Two removable pins hinge a lift arm to a tug's hull, one a side, each pushed in from outside. Distances are from the outer face of the hull's boss, which has a 20 mm bore 76 mm long. The arm's ear lies from 6.5 to 26.5 mm outside that face, with a bronze bush of 20.08 mm bore. A 3 mm washer, 37 mm across, goes between ear and pin with 0.5 mm of play. An M6 lock screw enters the boss radially, 62.5 mm in, and its tip stops 8.5 mm from the axis. The ear loads the pin with 2.1 kN. The pins must come out with hand tools after years outdoors. 120 a year.

The ear's middle is 16.5 mm outside the boss, so the pin bends as a short cantilever: 2,100 × 16.5 / 781 = 44 MPa in a 19.96 mm shank. C45 carries that easily.

The pin is turned from 30 mm hexagon bar, which leaves a ready-made head 12.5 mm high. The head holds the washer, and a spanner on it can twist a stuck pin free.

The shank is 102 mm long and sits 72 mm deep in the boss. A groove, 17 mm in diameter and 11 mm wide, lies under the lock screw. The screw keeps the pin from sliding out, and because the groove runs all round, the pin needn't be turned to a set position. The groove leaves 2.5 mm at each side of the screw for scatter in the welded parts. It is deep in the boss, away from the bending.

The tip is chamfered for entry, and the pin is zinc plated.

The model, in build123d:

```python
"""Hinge pin, in mm. z = 0 is the head's underside, 30 outside the boss's outer face, and the shank points to -z.

ARM_WIDE, ARM_IN, HINGE_LOCK_Y and HINGE_HEAD_Y are distances from the hull's middle, which lies 212.5 inside that face.
"""

from build123d import *

TUBE_W = 40
ARM_WIDE = 239
ARM_IN = ARM_WIDE - TUBE_W / 2
EAR_T = 20
HINGE_PIN = 20
HINGE_LOCK_Y = 150
HINGE_GAP = 0.5
HINGE_PIN_L = 102


def outline(plane, corners):
    """A closed outline; a corner is (u, v), or (u, v, radius) if it is rounded."""
    corners = list(corners)
    if sum(a[0] * b[1] - a[1] * b[0] for a, b in zip(corners, corners[1:] + corners[:1])) < 0:
        corners.reverse()
    with BuildSketch(plane) as shape:
        Polygon(*[c[:2] for c in corners], align=None)
        for u, v, r in (c for c in corners if len(c) == 3):
            fillet(shape.vertices().sort_by_distance((u, v, 0))[0], r)
    return shape.sketch


HINGE_HEAD_Y = ARM_IN + EAR_T + HINGE_GAP + 3
HINGE_HEAD = (30, 12.5)
LOCK_GROOVE = (17, 11)

r, groove, waist = HINGE_PIN / 2 - 0.02, HINGE_LOCK_Y - HINGE_HEAD_Y, LOCK_GROOVE[0] / 2
near, far = groove + LOCK_GROOVE[1] / 2, groove - LOCK_GROOVE[1] / 2
flats, high = HINGE_HEAD
with BuildPart() as pin:
    revolve(outline(Plane.XZ, [(0, -HINGE_PIN_L), (r - 1, -HINGE_PIN_L), (r, 1 - HINGE_PIN_L), (r, far), (waist, far), (waist, near), (r, near), (r, 0, 0.6), (18, 0), (18, high - 2), (flats / 2 - 0.5, high), (0, high)]), Axis.Z)
    with BuildSketch(Plane.XY.offset(-HINGE_PIN_L)):
        RegularPolygon(flats / 2, 6, major_radius=False)
    extrude(amount=HINGE_PIN_L + high, mode=Mode.INTERSECT)

result = pin.part
```
